If switches and software fail, this part must stop the output shaft of a therapy drive before the patient's ankle is overstretched.

- The shaft is 15 mm, with two opposite 5 mm keys whose tops are 9.5 mm from its axis. They engage 4.5 mm of this part's thickness.
- A fixed 5 mm pin points radially at the shaft; its tip is 25 mm from the axis. In mid-range the keys are in line with it.
- There are two kinds of drive, with working ranges of ±50° and ±40° about the pin. Each must stop 5° beyond. One part for both is wanted. The ±40° drive serves left and right feet: the 40° are for turning the foot inward, and outward the controller allows only 25°.
- A worm 23.2 mm across, with its axis 35.7 mm from the shaft's, crosses above; its axis is 10 mm above this part's upper face.
- Stall torque is 35 N m.
- It runs in grease. 400 a year, two per machine.

One disc fits both drives, but in the ±40° drive it needs a second pin to do the whole job: it has a gap of ±55° on one side and one of ±45° opposite, and is fitted half a turn round for the second drive. The two keyways, opposite each other, allow that. They also allow the wrong gap at the pin: the ±40° drive would then run to 55°, 10° too far. So a 4 mm hole marks the ±45° gap. It goes right through, as the disc can be fitted either face up. In the ±40° drive the hole lies at the fixed pin, in the other drive opposite it. Each drive's shaft is also to be turned by hand from stop to stop before the worm goes in: 110°, or 90° in the ±40° drive with its second pin out.

With the fixed pin alone, the disc doesn't guard the outward movement in the ±40° drive. It stops at 45° both ways, 20° past what the controller allows outward, and no shape of the disc cures that, as outward changes sides with the foot. So the designer of the gear case, which holds the fixed pin, is asked for a second 5 mm pin in that drive, level with the first and reaching as far in. It is set from outside, 15° to one side of the fixed pin for a left foot and 15° to the other for a right one, and meets the gap's end at 45 - 15 = 30° outward. Inward the fixed pin still stops the foot at 45°. The disc suits both pins: its gap's ends fit any pin that points at the shaft, and the pins' tips are 6.5 mm apart between centres, which leaves 1.5 mm between them.

A second pin that is left out, or set on the wrong side, would let the foot go past 30° outward. So the controller's designer is asked for a slow stroke outward, without the foot, before each patient: it must end at 30°. Until it has both the pin and this stroke, the ±40° drive isn't to be used on a patient.

The gaps' ends are cut parallel to the pin, 2.5 mm beyond the stop angle, so the pin meets them along its length. Their floor has a radius of 24 mm, 1 mm under the pin's tip. The rim's radius is 29 mm. That gives 4 mm of contact and still passes the worm with 0.4 mm to spare.

At 35 N m the pin brings about 1.3 kN. It is round and meets the flat end on a line, so it presses itself in until the steel bears it at about three times its yield point, 1,000 MPa: a dent 1,300 / (4 x 1,000) = 0.3 mm wide and 0.005 mm deep, which moves the stop by 0.01°. The keyways' flanks bear about 230 MPa, and mild steel yields at 235, so the disc is S355 and not mild steel.

It is laser-cut from 5 mm plate. The bore is reamed to 15.1 mm and the keyways are broached. In grease it needs no coating.

The model, in build123d:

```python
"""Stop disc. The stop pin runs in the wide gap in the flexion drive; in the inversion drive the disc is turned half round."""

import math
from build123d import *

BAR_T = 5
CASE_R = 39
SHAFT_D = 15
KEY_W = 5
KEY_WAY = 9.8
FLEX_RANGE, TILT_RANGE = 50, 40  # each way from the middle
STOP_DISC_R = 29
STOP_D = 5
STOP_L = 14
STOP_BEYOND = 5
SHAFT_HOLE = SHAFT_D + 0.1
MARK_X, MARK_D = -19, 4  # a hole that marks the narrow gap; it lies at the fixed pin in the inversion drive


def polar(radius, angle):
    return radius * math.cos(math.radians(angle)), radius * math.sin(math.radians(angle))


def drill(d, places, way, depth, point=False, mouth=0):
    """Holes from each place along way; point: ending in the drill's cone; mouth: a 90 degree countersink that wide."""
    top = [(mouth / 2, 0), (d / 2, (mouth - d) / 2)] if mouth else [(d / 2, 0)]
    tip = [(d / 2, depth), (0, depth + (0.182 * d if point else 0))]
    tool = Solid.revolve(Plane.XZ * Face(Wire.make_polygon([(0, 0), *top, *tip])), 360, Axis.Z)
    add([Plane(origin=p, z_dir=way) * tool for p in places], mode=Mode.SUBTRACT)


Z = Vector(0, 0, 1)


def keyways(length):
    """Cuts two DIN 6885 hub keyways, toward +x and -x."""
    Box(2 * KEY_WAY, KEY_W, length, mode=Mode.SUBTRACT)


with BuildPart() as disc:
    with BuildSketch():
        Circle(STOP_DISC_R)
        for half, middle in ((FLEX_RANGE, 0), (TILT_RANGE, 180)):
            ends = [middle + j * (half + STOP_BEYOND) for j in (-1, 1)]
            Polygon((0, 0), *(polar(2 * STOP_DISC_R, a) for a in (ends[0], middle, ends[1])), align=None, mode=Mode.SUBTRACT)
            for a in ends:
                Rectangle(2 * STOP_DISC_R, STOP_D, rotation=a, align=(Align.MIN, Align.CENTER), mode=Mode.SUBTRACT)
        Circle(CASE_R - STOP_L - 1)
    extrude(amount=BAR_T)
    drill(SHAFT_HOLE, [(0, 0, 0)], Z, BAR_T)
    drill(MARK_D, [(MARK_X, 0, 0)], Z, BAR_T)
    keyways(2 * BAR_T)

result = disc.part
```
